One cable opening in the rear wall of a welding cell stays unused and must be closed to arc light, yet be ready for cables later. The opening is a 100 mm hole in 2 mm sheet. Round it sit four flush M6 threads, at ±60 mm across and ±60 mm up from its centre. Nothing loads the closure. 40 cells are built a year.

Because cables may come later, the closure has to come off with ordinary tools, so it uses the four threads that are there. A plate of 150 x 150 mm overlaps the hole by 25 mm at its narrowest, enough that no straight line of light passes its edge.

The four holes are 7 mm for M6, 15 mm from the edges. Corners of 8 mm radius spare the fitter's hands. With no load, 2 mm DC01 is ample, the same thickness as the wall. It is laser cut flat and powder coated.

CAD program (CadQuery, mm):

```python
"""Blind plate."""

import cadquery as cq

SHEET = 2
ENTRY_PLATE = 150
ENTRY_SCREWS = [(x, z) for x in (-60, 60) for z in (-60, 60)]

length = ENTRY_PLATE
width = ENTRY_PLATE
t = SHEET
radius = 8

result = (
    cq.Workplane("XY")
    .box(length, width, t, centered=(True, True, False))
    .edges("|Z")
    .fillet(radius)
    .cut(cq.Workplane("XY").pushPoints(ENTRY_SCREWS).circle(7 / 2).extrude(t))
)
```
